A robot finger's first segment is a metal link with open sides, and it needs a smooth skin round its back and flanks. Take the knuckle axis as datum, y toward the pad, z along the finger.

The link is 12.6 mm wide. Bushes of 3.5 mm stand out of it on both sides at (0, 0) and (2.2, 37.3), to 8.1 mm from the middle plane. They are pressed in from outside once the skin is on, and can hold it. Links and a spring inside move up to 12 mm behind the axis. The pad's side stays open, because a rubber pad 14.4 mm wide sits on the link from y = 6.6.

The next finger is 21 mm away, so stay within 20 mm of width. The fingertip's shell begins at z = 41 when straight and swings toward the pad. The knuckle bends 90°, and the palm's top lies 9 mm or more below its axis.

Knocks and handling are the only loads. Tools may have no side cores. Quantity: 2,000 a year.

The sleeve is a U-shaped shell, open toward the pad, so it slips over the link from behind, before the bushes are pressed in, and leaves a two-part tool in one straight pull. PC-ABS takes the knocks, and the wall is 1.3 mm, thinning to about 1.1 mm where the back turns into the flanks.

Its back lies 13 to 14 mm behind the axis, just outside the moving links. The sides widen slightly toward the rim for draft and stay under 19 mm across, so neighbouring fingers keep over 2 mm between them.

Inside, at each joint, flat pads come to within about 0.1 mm of the link's sides. They keep the skin from rattling and give the bushes more plastic to stand in. The cross holes would need side cores, so they are reamed to 3.5 mm in a jig after moulding. No screws are needed, since the four bushes lock the sleeve in place.

At the knuckle the rim is rounded at 6.5 mm for the bend. At the far end it forms a rounded ear at the joint and stops at z = 40.6, clear of the fingertip.

CAD program (CadQuery, mm):

```python
"""Finger sleeve."""

import math
import cadquery as cq

BUSH = 3.5
DRAFT, SHUT_OFF = 1, 2.2  # degrees: the base value for moulded walls (the flanks here lean 1.5 times as much), and where the mould's halves shut on each other
MIDDLE_JOINT = (2.2, 37.3)
FINGER_W = 12.6
FINGER_BOSS = 3.2
SHELL_WALL = 1.3
SLEEVE = [  # z, half width, crown
    (-9.5, 8.7, -12.5), (-6, 8.95, -13.2), (-2, 9.05, -13.5), (8, 8.9, -13.6), (25, 8.5, -13.8), (42, 8.15, -14)]
SLEEVE_RIM, SLEEVE_BASE, SLEEVE_HEEL, SLEEVE_PAD = 5.4, -8.3, 6.5, 5.4


def tan(degrees):
    return math.tan(math.radians(degrees))


def plus(a, b, times=1):
    return a[0] + b[0] * times, a[1] + b[1] * times


def bow(z, x0, x1, foot, crown, power):
    """An arch at height z from (x1, foot) over the crown to (x0, foot). power: 2 an ellipse, 6 nearly square. Its sides lean in for draft."""
    middle, half, high = (x0 + x1) / 2, (x1 - x0) / 2, crown - foot
    lean = 1.5 * tan(DRAFT) * abs(high)
    turns = [k * math.pi / 400 for k in range(401)]
    rise = [math.sin(t) ** (2 / power) if 0 < k < 400 else 0 for k, t in enumerate(turns)]
    fine = [(middle + (half - lean * r) * math.copysign(abs(math.cos(t)) ** (2 / power), math.cos(t)), foot + high * r) for t, r in zip(turns, rise)]
    run = [0]
    for a, b in zip(fine, fine[1:]):
        run.append(run[-1] + math.dist(a, b) ** 0.75)
    inner = []
    for k in range(1, 16):
        s = run[-1] * k / 16
        i = sum(r <= s for r in run) - 1
        inner.append(plus(fine[i], plus(fine[i + 1], fine[i], -1), (s - run[i]) / (run[i + 1] - run[i])))
    points = [cq.Vector(*p, z) for p in (fine[0], *inner, fine[-1])]
    ways = [cq.Vector(-lean, way * high, 0).normalized() * (points[1] - points[0]).Length for way in (1, -1)]
    return cq.Edge.makeSpline(points, tangents=ways, parameters=list(range(17)), scale=False)


def u_section(z, half, crown, foot, rim, power):
    """An arch whose legs run on, with draft, to the rim."""
    wide = half + 1.5 * tan(DRAFT) * abs(rim - foot)
    legs = cq.Wire.makePolygon([(-half, foot, z), (-wide, rim, z), (wide, rim, z), (half, foot, z)])
    return cq.Wire.assembleEdges([bow(z, -half, half, foot, crown, power), *legs.Edges()])


def blend(rows, count, sizes=2):
    """Rows at even steps, on curves that pass through the given ones and never overshoot them."""
    steps = [math.hypot(b[0] - a[0], max(abs(v - u) for u, v in zip(a[1 : sizes + 1], b[1:]))) for a, b in zip(rows, rows[1:])]
    rates = [[(v - u) / h for u, v in zip(a, b)] for a, b, h in zip(rows, rows[1:], steps)]
    slopes = [rates[0], *([2 * p * q / (p + q) if p * q > 0 else 0 for p, q in zip(a, b)] for a, b in zip(rates, rates[1:])), rates[-1]]
    out = []
    for i in range(count):
        s, k = i * sum(steps) / (count - 1), 0
        while k < len(steps) - 1 and s > steps[k]:
            s, k = s - steps[k], k + 1
        t, h = s / steps[k], steps[k]
        weights = (1 + 2 * t) * (1 - t) ** 2, t * t * (3 - 2 * t), t * (1 - t) ** 2 * h, t * t * (t - 1) * h
        out.append([sum(w * v for w, v in zip(weights, values)) for values in zip(rows[k], rows[k + 1], slopes[k], slopes[k + 1])])
    return out


def sleeve_side():
    """The sleeve from the side: round at the knuckle, with an ear at the middle joint."""
    back, top = -16, MIDDLE_JOINT[1] + FINGER_BOSS + 0.1
    slant = (SLEEVE_RIM - back) * tan(SHUT_OFF)
    return (
        cq.Workplane("YZ")
        .polyline([(back, SLEEVE_BASE + slant), (SLEEVE_RIM, SLEEVE_BASE), (SLEEVE_RIM, top), (back, top - slant)])
        .close()
        .extrude(15, both=True)
        .edges("<Z").fillet(SLEEVE_HEEL)
        .edges(">Z").fillet(FINGER_BOSS)
    )


def sleeve_body(inset=0):
    rows = blend(SLEEVE, 16)
    sections = [u_section(z, half - inset, crown + inset, crown + half, SLEEVE_RIM + 1 + inset, 2.1 + inset / 6) for z, half, crown in rows]
    return cq.Workplane(obj=cq.Solid.makeLoft(sections))


def sleeve_blank():
    """As moulded, with pads inside that bear on the finger link."""
    room = sleeve_body(SHELL_WALL)
    face, slope = FINGER_W / 2 + 0.05, 20 * tan(0.6)
    (near0, high0), (near1, high1) = ((face + k * slope, SLEEVE_PAD - 2 * k * slope) for k in (-0.25, 0.75))
    for z in (0, MIDDLE_JOINT[1]):
        for side in (-1, 1):
            pad = (
                cq.Workplane("XZ", origin=(0, -12, 0))
                .moveTo(side * (near0 + 12) / 2, z).rect(12 - near0, high0)
                .workplane(offset=-20)
                .moveTo(side * (near1 + 12) / 2, z).rect(12 - near1, high1)
                .loft(ruled=True)
            )
            room = room.cut(pad)
    return sleeve_side().intersect(sleeve_body()).cut(room)


bushes = cq.Workplane("YZ").pushPoints([(0, 0), MIDDLE_JOINT]).circle(BUSH / 2).extrude(15, both=True)

result = sleeve_blank().cut(bushes)
```
